- Job: one wheel at each end of a three-gear train that carries the tool flange's drive down a robot's wrist.
- Datum: the outer face of the shaft's bearing, level with the gear room's floor.
- Shaft: 12 mm, with a key 4 × 4 × 12 mm from 2 to 14 mm, and a circlip groove that begins at 16 mm.
- Bearing: 12 × 28 mm. Only its inner ring, about 17 mm across, turns with the shaft.
- Mate: an idler with 27 teeth of module 2, 54 mm away, teeth from 2 to 16 mm. It is cut thin to give the train its play.
- The room's wall is 32 mm from the shaft's axis.
- Load: 7.5 N m at peak, reversing, at 2,500 rpm, in grease.
- 800 a year.

With 54 mm centres and a 27-tooth mate of module 2, this wheel has 27 teeth as well. It measures 58 mm over the tips and clears the room's wall by 3 mm.

The pitch line runs at about 7 m/s and reverses, so wear matters more than strength: 7.5 / 0.027 = 278 N on 14 mm of face is little. The wheel is hobbed from 16MnCr5 and case-hardened, and its bore is ground to 12.03 mm.

A boss 18 mm across and 2 mm high rests on the bearing's inner ring. It keeps the teeth off the floor and the standing outer ring. Boss and teeth together are 16 mm long, so the circlip closes right behind them. A broached keyway takes the torque. The bore's slight play on the shaft is filled with retaining compound, since a loose key would knock at every reversal.

CAD program (build123d, mm):

```python
"""Train wheel. z runs outward along the shaft from the wrist's middle; the bearing's outer face, the brief's datum, is at z = 68."""

import math
from dataclasses import dataclass
from build123d import *

KEYED = 0.03  # a keyed hub's bore, F7, over its shaft
KEYS = {12: (4, 4, 2.5, 1.8), 16: (5, 5, 3, 2.3), 28: (8, 7, 4, 3.3), 30: (4, 4, 2.5, 1.8)}  # DIN 6885 by shaft: width, height, depth in shaft and hub; the 30 mm shaft is a thin tube, so it takes a smaller key than the standard's
SHAFT_D = 12
TRAIN_FLOOR = -68
TRAIN_MODULE, TRAIN_TEETH, TRAIN_W = 2, 27, 14


def top(z, x=0, y=0):
    return Plane((x, y, z), x_dir=(1, 0, 0), z_dir=(0, 0, 1))


def polar(r, angle):
    return r * math.cos(math.radians(angle)), r * math.sin(math.radians(angle))


def corners(x, y):
    return [(x, y), (-x, y), (-x, -y), (x, -y)]


def belt(circles, grow=0):
    """The outline that a belt takes, anticlockwise, round circles (x, y, r); a negative r is a hollow curve."""
    circles = [(Vector(x, y), r + grow) for x, y, r in circles]
    normals = [math.atan2((b - a).Y, (b - a).X) - math.acos((r - s) / (b - a).length) for (a, r), (b, s) in zip(circles, circles[1:] + circles[:1])]
    spot = lambda k, t: circles[k][0] + Vector(math.cos(t), math.sin(t)) * circles[k][1]
    edges = []
    for k, (_, r) in enumerate(circles):
        start, end = normals[k - 1], normals[k]
        turn = (end - start) % math.tau if r > 0 else -((start - end) % math.tau)
        if r:
            edges.append(Edge.make_three_point_arc(spot(k, start), spot(k, start + turn / 2), spot(k, end)))
        edges.append(Edge.make_line(spot(k, end), spot((k + 1) % len(circles), end)))
    return Face(Wire(edges))


def pad(plane, outline, height, taper=0, edge=0, mode=Mode.ADD):
    """Extrudes an outline from a plane, with draft, and rounds the far edge."""
    with BuildPart() as body:
        extrude(plane * outline, amount=abs(height), dir=plane.z_dir * math.copysign(1, height), taper=taper)
        if edge:
            fillet(body.faces().sort_by(Axis(plane.origin, plane.z_dir * height))[-1].edges(), edge)
    add(body.part, mode=mode)


def spin(profile, plane=Plane.XY, mode=Mode.ADD):
    """Revolves a section of (r, z), or (r, z, corner radius), about a plane's normal."""
    section = Face(Wire.make_polygon([(p[0], 0, p[1]) for p in profile]))
    for r, z, radius in (p for p in profile if len(p) == 3):
        section = section.fillet_2d(radius, [section.vertices().sort_by_distance((r, 0, z))[0]])
    revolve(plane * section, axis=Axis(plane.origin, plane.z_dir), mode=mode)


def stepped(z0, outside, inside=(), chamfer=0.5):
    """A turned section from z0 up. Each step is (diameter, z where it ends); outer corners get a chamfer."""
    def run(steps):
        starts = [z0, *(z for _, z in steps[:-1])]
        return [p for (d, z), start in zip(steps, starts) for p in ((d / 2, start), (d / 2, z))]

    points = [Vector(p) for p in run(outside) + run(inside or [(0, outside[-1][1])])[::-1]]
    section = []
    for a, b, c in zip(points[-1:] + points, points, points[1:] + points[:1]):
        size = min(chamfer, 0.4 * (b - a).length, 0.4 * (c - b).length)
        if b.X > 0 and (b - a).cross(c - b).Z > 0 and size >= 0.3:
            section += [b + (a - b).normalized() * size, b + (c - b).normalized() * size]
        else:
            section.append(b)
    return [(round(p.X, 3), round(p.Y, 3)) for p in section]


def drill(*sets):
    tools = []
    for h in sets:
        steps = [h.sink] if h.sink else []
        steps += [(h.d, h.thread), (round(h.d - h.pitch, 1), h.depth)] if 0 < h.thread < h.depth else [(h.d, h.depth)]
        starts = [0, *(z for _, z in steps[:-1])]
        with BuildPart() as tool:
            spin([(0, 0), *(p for (d, z), z0 in zip(steps, starts) for p in ((d / 2, -z0), (d / 2, -z))), (0, -h.depth)])
        tools += [tool.part.solid().moved(place) for place in h.places()]
    add(tools, mode=Mode.SUBTRACT)


def keyway(shaft, z0, z1):
    """Through a hub, toward +x."""
    width, _, _, depth = KEYS[shaft]
    pad(top(z0), belt([(x + shaft / 4 + depth / 2, y, 0) for x, y in corners(shaft / 4 + depth / 2, width / 2)]), z1 - z0, mode=Mode.SUBTRACT)


TRAIN_X = 2 - TRAIN_FLOOR  # front faces of the train's teeth, from the wrist's middle
BACKLASH = 0.02  # of the module, off each tooth; all meshes of the wrist together leave about 2 minutes of play at the flange


def half_tooth(module, teeth, r, backlash=BACKLASH):
    """Half a tooth's angle at the radius r, in radians."""
    angle, base = math.radians(20), module * teeth / 2 * math.cos(math.radians(20))
    roll = math.acos(min(base / r, 1))
    return (math.pi / 2 - backlash) / teeth + math.tan(angle) - angle - math.tan(roll) + roll


@dataclass
class Spur:
    """A spur gear: its blank's steps as for stepped(), and where its teeth begin and end."""
    module: float
    teeth: int
    start: float
    end: float
    z0: float
    outside: list
    inside: list
    backlash: float = BACKLASH

    def blank(self):
        return stepped(self.z0, [(d or self.module * (self.teeth + 2), z) for d, z in self.outside], self.inside, 0.4)


def cut_teeth(gear):
    m, count = gear.module, gear.teeth
    root, foot, tip = (m * (count / 2 + k) for k in (-1.25, -0.95, 1))
    flank = [(r, math.degrees(math.pi / count - half_tooth(m, count, r, gear.backlash))) for r in (foot, foot + 0.85 * m, tip + 0.2)]
    floor = (root, flank[0][1] - math.degrees(0.21 * m / root))
    at = lambda spot, s: polar(spot[0], 180 / count + s * spot[1])
    with BuildSketch(top(gear.start)) as gaps:
        with BuildLine():
            for s in (-1, 1):
                ThreePointArc(*(at(spot, s) for spot in flank))
            Polyline(at(flank[0], -1), at(floor, -1), at(floor, 1), at(flank[0], 1))
            Polyline(at(flank[2], -1), at((tip + 1, 0), 1), at(flank[2], 1))
        make_face()
    gap = Solid.extrude(gaps.sketch.face(), (0, 0, gear.end - gear.start))
    add([gap.rotate(Axis.Z, 360 * k / count) for k in range(count)], mode=Mode.SUBTRACT)


def spur_gear(gear, *holes, shaft=0):
    with BuildPart() as wheel:
        spin(gear.blank())
        if holes:
            drill(*holes)
        if shaft:
            keyway(shaft, gear.z0, gear.outside[-1][1])
        cut_teeth(gear)
    return wheel.part


TRAIN_WHEEL = Spur(TRAIN_MODULE, TRAIN_TEETH, TRAIN_X, TRAIN_X + TRAIN_W, TRAIN_X - 2, [(18, TRAIN_X), (0, TRAIN_X + TRAIN_W)], [(SHAFT_D + KEYED, TRAIN_X + TRAIN_W)])

result = spur_gear(TRAIN_WHEEL, shaft=SHAFT_D)
```
